- Runs along the inside of a drone's belly, where two thin foam shells meet. The aircraft lands on this seam and is held by it.
- Datum: centreline at the outside of the belly, y forward, z up.
- The inner floor is level at z 5.5 from y 97 back to y -30, then curves up to about z 38 at y -98.
- Three plywood cross frames, 3 thick, have their front faces at y -95, 10 and 97. Each is notched 3.3 wide from the floor up, 5 high.
- Load: the aircraft's whole 40 N on one stone, anywhere between the frames.
- Yearly need: 20.

A stone under the belly presses on foam that has little strength of its own, so the keel must carry that force to the frames. The longest clear span is 102 mm. A strip 12 mm high and 3 mm thick has a section modulus of 72 mm³, and 40 N at midspan gives 40 × 102/4/72 = 14 MPa. Birch plywood takes that with a good margin.

The lower edge follows the curved floor, so it can be glued along its whole length. A laser cuts that curve as readily as a straight line.

At each frame keel and frame are halved into each other. The keel's slots are 3.3 wide and open upward, leaving 5 mm below, which fills the frame's notch. At both ends the slot runs out and leaves a lip under the frame. Keel and frames slide together vertically and stand square while the epoxy sets.

CAD program (CadQuery, mm):

```python
"""Keel. Backs the belly's seam where the aircraft lands and is held, and hands that load to the formers.
Drawn flat: x here is the aircraft's y, y is its z, and the thickness, centred on the seam in place, runs from 0 to 3 along z."""

import math
import cadquery as cq

PLY = 3
GLUE = 0.05  # bond line against foam, which gives
SEAT = 0.15  # on each side of what goes into a printed or laser-cut seat
POD_ROWS = [(-206, 55, 100, 239, 140, 2.7, 3.2), (-160, 67, 72, 238, 114, 2.4, 3.3), (-100, 78, 33, 235, 84, 2.1, 3.4),
            (-30, 83, 0, 231, 68, 2.1, 3.4), (60, 85, 0, 223, 62, 2.2, 3.4), (170, 85, 0, 207, 60, 2.3, 3.2),
            (290, 84, 0, 187, 60, 2.4, 3.0), (400, 75, 2, 161, 60, 2.3, 2.7), (480, 56, 11, 129, 60, 2.2, 2.4),
            (525, 33, 29, 96, 60, 2.0, 2.2), (543, 12, 48, 72, 60, 2.0, 2.0)]  # the belly, third in each row, is flat from y -30 to y 290
POD_WALL = 5.5
REAR_FORMER_Y = -95
MAIN_FORMER_Y = 97
BELLY_RIB_Y = 10
KEEL_H = 12
FORMER_RIM = 10


def pod_lines(wall):
    """Close rows at even steps on fair curves through POD_ROWS, set in by the wall."""
    pairs = list(zip(POD_ROWS, POD_ROWS[1:]))
    steps = [math.hypot(b[0] - a[0], b[1] - a[1]) for a, b in pairs]
    rates = [[(v - u) / h for u, v in zip(a, b)] for (a, b), h in zip(pairs, steps)]
    slopes = [rates[0], *([2 * p * q / (p + q) if p * q > 0 else 0 for p, q in zip(a, b)] for a, b in zip(rates, rates[1:])), rates[-1]]
    rows = []
    for k, h in enumerate(steps):
        for t in (i / round(4 * h) for i in range(round(4 * h))):
            rows.append([(1 + 2 * t) * (1 - t) ** 2 * a + t * (1 - t) ** 2 * h * p + t * t * (3 - 2 * t) * b + t * t * (t - 1) * h * q
                         for a, b, p, q in zip(*pairs[k], slopes[k], slopes[k + 1])])
    rows.append(POD_ROWS[-1])
    return [(a[0], *(a[i] + way * wall * math.hypot(1, (b[i] - a[i]) / (b[0] - a[0])) for i, way in ((1, -1), (2, 1), (3, -1))), *a[4:])
            for a, b in zip(rows, [*rows[1:], rows[-2]])]


def pod_row(y, wall):
    rows = pod_lines(wall)
    k = min(max(sum(row[0] <= y for row in rows), 1), len(rows) - 1)
    t = (y - rows[k - 1][0]) / (rows[k][0] - rows[k - 1][0])
    return tuple(a + t * (b - a) for a, b in zip(rows[k - 1], rows[k]))


def room_floor(y):
    return pod_row(y, POD_WALL + GLUE)[2]


def keel_lap(y):
    """Height at which the keel and the former with its front face at y are halved into each other."""
    return room_floor(y - PLY) + FORMER_RIM / 2


rear = REAR_FORMER_Y - PLY
floor = [(y, room_floor(y) + GLUE) for y in (rear + (MAIN_FORMER_Y - rear) * k / 12 for k in range(13))]
high = [(y, z + KEEL_H) for y, z in reversed(floor)]
keel = (
    cq.Workplane("XY")
    .moveTo(*floor[0])
    .spline(floor[1:], includeCurrent=True)
    .lineTo(*high[0])
    .spline(high[1:], includeCurrent=True)
    .close()
    .extrude(PLY)
)
slots = (
    cq.Workplane("XY")
    .pushPoints([(y - PLY / 2, keel_lap(y)) for y in (REAR_FORMER_Y, BELLY_RIB_Y, MAIN_FORMER_Y)])
    .rect(PLY + 2 * SEAT, KEEL_H, centered=(True, False))
    .extrude(PLY)
)

result = keel.cut(slots)
```
